Needed: the driven gear on the rear axle of a solar toy car, 50,000 a year.

1. It sits on a plain steel shaft, 1.0 mm in diameter, whose axis runs 4.8 mm above the floor.
2. Its partner is an 8-tooth nylon pinion, module 0.3, 20 degrees, shifted by +0.5 module, with a tip circle of 3.25 mm and a face of 2.5 mm. Centres are 4.95 mm, and the ratio is 3:1.
3. The axle floats by 0.3 mm either way, and the teeth must stay fully engaged.
4. Room along the axle is 3.8 mm.
5. At most 0.072 mN·m, about 2,300 rpm, dry. Friction matters, as the motor is very weak.
6. It must hold its place in use, yet a child must be able to slide it along the shaft to line it up.

The ratio sets 24 teeth. Their 7.9 mm tip circle leaves 4.8 - 3.95 = 0.85 mm above the floor. Acetal runs dry on nylon with little friction, and injection moulding forms all the teeth in one cavity.

The face is 1.3 mm against the pinion's 2.5 mm, so there is 0.6 mm to spare on each side: 0.3 mm for the float and 0.3 mm for a child's aim. The teeth are thinned by 0.08 mm for backlash, because a tight mesh would stall the motor.

A hub 2.4 mm in diameter and 1.9 mm long gives the bore more length than the teeth do. The bore clears the shaft, and three ribs on a 0.92 mm circle grip it. I expect it to slide at about 20 N, to be tested; at 0.5 mm radius that still holds 10 mN·m, far above the drive's torque.

The part in CadQuery (millimetres):

```python
"""Axle gear. Its maker presses it on the plain shaft against a depth stop; a thumb can slide it into line with the pinion.
Drawn upright: the shaft's axis is z, the teeth begin at z = 0, and the shaft enters from below."""

import math
import cadquery as cq

LEAD_IN = 0.3
SHAFT_D = 1.0  # steel wire
BORE_PLAY, LAND_W = 0.15, 0.2  # the bore clears the shaft, and grips it by three ribs of this width
SHAFT_GRIP = 0.08
HUB_D = 2.4
ROOT_R = 0.2  # inside corners where the hub meets the gear's faces
MODULE, PRESSURE_ANGLE = 0.3, 20
GEAR_TEETH, GEAR_TIP, GEAR_ROOT, GEAR_W, GEAR_HUB_L = 24, 7.9, 6.3, 1.3, 1.9
THINNING = 0.08  # of the gear's teeth, for backlash


def about(middle, width):
    return middle - width / 2, middle + width / 2


def turned(outline):
    """An (r, z) outline revolved about z."""
    return cq.Workplane("XZ").polyline(outline).close().revolve(360, (0, 0), (0, 1))


def ribbed_bore(shaft_d, grip):
    """Section of a bore that clears its shaft, with three ribs that crush on it."""
    radius = (shaft_d + BORE_PLAY) / 2
    return (
        cq.Sketch()
        .circle(radius)
        .parray(radius, 0, 360, 3)
        .rect(radius, LAND_W, mode="s")
        .reset()
        .circle((shaft_d - grip) / 2)
        .clean()
    )


def funnel(shaft_d, z, way):
    """The lead-in of a ribbed bore that is entered at height z, going up (1) or down (-1)."""
    radius = (shaft_d + BORE_PLAY) / 2
    return turned([(0, z), (radius + 0.05, z), (radius - 0.17, z + way * LEAD_IN), (0, z + way * LEAD_IN)])


def teeth(count, tip_d, root_d, shift=0, thinning=0):
    """Outline of an involute spur gear with round roots, with a tooth on +x."""
    angle = math.radians(PRESSURE_ANGLE)
    pitch, tip = MODULE * count / 2, tip_d / 2
    base, root = pitch * math.cos(angle), root_d / 2
    thick = MODULE * (math.pi / 2 + 2 * shift * math.tan(angle)) - thinning

    def flank(radius, side, tooth):
        roll = math.acos(min(base / radius, 1))
        turn = 2 * math.pi * tooth / count + side * (thick / (2 * pitch) + math.tan(angle) - angle - math.tan(roll) + roll)
        return radius * math.cos(turn), radius * math.sin(turn)

    radii = [base + (tip - base) * (k / 4) ** 1.5 for k in range(5)]
    outline = cq.Workplane("XY").moveTo(*flank(base, -1, 0))
    for tooth in range(count):
        outline = (
            outline.spline([flank(radius, -1, tooth) for radius in radii[1:]], includeCurrent=True)
            .threePointArc(flank(tip, 0, tooth), flank(tip, 1, tooth))
            .spline([flank(radius, 1, tooth) for radius in radii[-2::-1]], includeCurrent=True)
            .threePointArc(flank(root, 0, tooth + 0.5), flank(base, -1, tooth + 1))
        )
    return outline.close()


ends = about(GEAR_W / 2, GEAR_HUB_L)
hub = cq.Workplane("XY", origin=(0, 0, ends[0])).circle(HUB_D / 2).extrude(GEAR_HUB_L)
bore = cq.Workplane("XY", origin=(0, 0, ends[0])).placeSketch(ribbed_bore(SHAFT_D, SHAFT_GRIP)).extrude(GEAR_HUB_L)

result = (
    teeth(GEAR_TEETH, GEAR_TIP, GEAR_ROOT, thinning=THINNING)
    .extrude(GEAR_W)
    .union(hub)
    .edges(cq.selectors.BoxSelector((-1, -1, -0.1), (1, 1, GEAR_W + 0.1)))
    .fillet(ROOT_R)
    .cut(bore)
    .cut(funnel(SHAFT_D, ends[0], 1))
)
```
